A stack of ring magnets and steel rings, 23 mm long and up to 24.85 mm across, has to be held as one cartridge around a cylinder tube. This part surrounds the stack. Two plastic end rings close it. Each has a 25.08 mm land that grips inside, reaches 11.4 mm in from its flange to the stack, and has a flange 27.2 mm across. The magnets push the end rings apart with 13 N. The cartridge lies in a 28 mm bore and must be free to shift 0.4 mm to any side. Behind each flange lies a steel spacer, held by a circlip in the 60 mm long carriage block; the two spacers are at least 49 mm apart. The cartridge passes up to 137 N along its axis, from the stack straight through an end ring to its spacer. 3,000 are made each year.

A steel housing would short-circuit the magnets, so this is aluminium 6061-T6, turned from drawn tube.

The inside is 25 mm. The steel rings slide in with 0.15 mm of play, and the end rings' lands press in with 0.08 mm of interference, which has only 13 N to resist. The outside is 27.2 mm, level with the flanges. That leaves 0.4 mm all round in the 28 mm bore and a 1.1 mm wall.

Stack and end rings add up to 23 + 2 x 11.4 = 45.8 mm. I make the sleeve 45.4 mm long. The first ring stops on its end, and the second stops on the stack with 0.4 mm left under its flange, so the magnets cannot rattle. Chamfers of 0.3 mm lead the rings in.

The part in build123d (millimetres):

```python
"""Sleeve."""

from build123d import *

BLOCK_L = 60
SMALL_CHAMFER = 0.3
CENTRE_BORE_D = 28
CLIP_GROOVE_W = 1.3
CLIP_EDGE = 2.1
SPACER_T = 2  # +-0.02, ground on both faces
SPACER_PLAY = 0.1  # so that the circlip always finds its groove
SPACER_SEAT_DEPTH = CLIP_EDGE + CLIP_GROOVE_W + SPACER_PLAY + SPACER_T
SLEEVE_ID = 25
SLEEVE_D = CENTRE_BORE_D - 0.8  # it floats, so that the tube takes no payload
SLEEVE_PLAY = 0.2  # endways; 0.6 with the spacers against their circlips, of which all tolerances together take 0.5
CARTRIDGE_L = BLOCK_L - 2 * SPACER_SEAT_DEPTH - SLEEVE_PLAY  # the outer stack and its two wear rings, closed in the sleeve
RING_FLANGE_T = 1.5
FLANGE_GAP = 0.4  # the first wear ring stops on the sleeve's end, and the second on the stack
SLEEVE_L = CARTRIDGE_L - 2 * RING_FLANGE_T - FLANGE_GAP
outside = SLEEVE_D
inside = SLEEVE_ID
length = SLEEVE_L
edge = SMALL_CHAMFER

with BuildPart() as ring:
    with BuildSketch():
        Circle(outside / 2)
        Circle(inside / 2, mode=Mode.SUBTRACT)
    extrude(amount=length)
    if edge:
        chamfer(ring.edges().filter_by(GeomType.CIRCLE), edge)

result = ring.part
```
